A spacer on the main shaft of a circuit breaker's spring mechanism.

- Job: hold the two arms that drive one pole 25 mm apart, face to face, and pass on the axial force that clamps the whole row of arms and spacers on the shaft.
- Shaft: straight-splined, 30 mm over the teeth. The arms have splined bores and take all the torque, up to 85 N m.
- Arms: 5 mm plates, flat round the shaft out to a radius of 22 mm.
- Between the arms run two links with a spacer, 24 mm wide together. Their eyes come within 29 mm of the shaft's axis.
- Clamping force: from an M24 x 1.5 nut at each end of the shaft; its size is not yet set.
- Motion: turns 45° with the shaft; nothing slides on it.
- Indoors, 10,000 operations. 9,000 pieces a year.

Only the length matters closely here. At 25 mm it leaves the 24 mm of links and spacer 0.5 mm of play on each side; a sleeve more than 1 mm shorter would pinch the toggle when the nuts are tightened.

It is turned from free-cutting steel. Nothing rubs on it and the splines carry the torque, so it needs neither hardening nor a splined bore. A plain bore of 30.05 mm slides over the spline teeth and is centred by them.

The outside is 34.95 mm, which keeps the sleeve on the flat of the arms and 11.5 mm clear of the link eyes. The 0.4 mm chamfers at both ends ease it onto the shaft. They leave an end face from 30.85 to 34.15 mm, or 168 mm², so each 10 kN of clamping gives about 59 MPa there.

CAD program (OpenSCAD, mm):

```openscad
// Pole sleeve.

$fn = 96;

SPLINE = [26, 30, 6];
SLEEVE_D = 35;
SLEEVE_BORE = SPLINE[1] + 0.05;
ARM_GAP = 25;

RUN = 0.05;

// A turned ring with lead-ins at both ends.
module sleeve(bore, outer, length, edge = 0.4) {
    ri = bore / 2;
    ro = outer / 2;
    rotate_extrude()
        polygon([
            [ri + edge, 0],
            [ro - edge, 0],
            [ro, edge],
            [ro, length - edge],
            [ro - edge, length],
            [ri + edge, length],
            [ri, length - edge],
            [ri, edge]
        ]);
}

length = ARM_GAP;
d = SLEEVE_D - RUN;

sleeve(SLEEVE_BORE, d, length);
```
